Two of these seal each servo case against splashing water, one at either end of an aluminium shell, so 100,000 are needed a year. Each lies in a channel 0.5 mm high once the joint is closed, bounded outside by a rectangle of 19.2 x 39.2 mm and inside by one of 17.6 x 37.6, and widened at the corners round four screws at ±8.1 and ±18.1 from the centre. The screws measure 1.8 over the thread and 1.6 over the plain shank, and either may pass through the gasket; hard rims set the closed height, so the screws' force does not. The screws run in 2 mm holes that open into the inside of the shell, and an O-ring under each head keeps water out of them.

The hard rims fix the gap at 0.5, so the gasket's height alone sets the squeeze: 0.68 gives 26%. Silicone, pressed in a mould that parts at mid height, makes the closed loop without a joint.

The channel is 0.8 wide. A cord 0.6 wide with edges rounded to 0.28 fills 85% of it when squeezed, which leaves rubber somewhere to go; a section that filled it would hold the rims apart.

The screws' holes reach 0.3 into the channel, so the cord runs into an eye at each corner, which closes the joint outside the hole. The 1.7 hole grips the thread and slips over the plain shank, and 0.6 of rubber surrounds it. So loose on the shank, the eye does not stop water that follows a screw; the O-ring under the head must. The four eyes also keep the limp loop in place while the case is closed.

CAD program (CadQuery, mm):

```python
"""Gasket. Four runs of cord between four eyes."""

import cadquery as cq

WIDTH = 20
LENGTH = 40
SCREW_X, SCREW_Y = 8.1, 18.1
SCREWS = [(sx * SCREW_X, sy * SCREW_Y) for sy in (-1, 1) for sx in (-1, 1)]
REBATE = 0.5
GASKET_SQUEEZE = 0.18
CORD = 0.6
CORD_R = 0.28
CORD_INSET = 0.85
GASKET_HOLE = 1.7
CORD_H = REBATE + GASKET_SQUEEZE

outline = (
    cq.Sketch()
    .rarray(WIDTH - 2 * CORD_INSET, 1, 2, 1)
    .rect(CORD, 2 * SCREW_Y)
    .reset()
    .rarray(1, LENGTH - 2 * CORD_INSET, 1, 2)
    .rect(2 * SCREW_X, CORD)
    .reset()
    .push(SCREWS)
    .circle(GASKET_HOLE / 2 + CORD)
    .circle(GASKET_HOLE / 2, mode="s")
    .reset()
    .clean()
)

result = (
    cq.Workplane("XY")
    .placeSketch(outline)
    .extrude(CORD_H)
    .faces("<Z or >Z")
    .edges()
    .fillet(CORD_R)
)
```
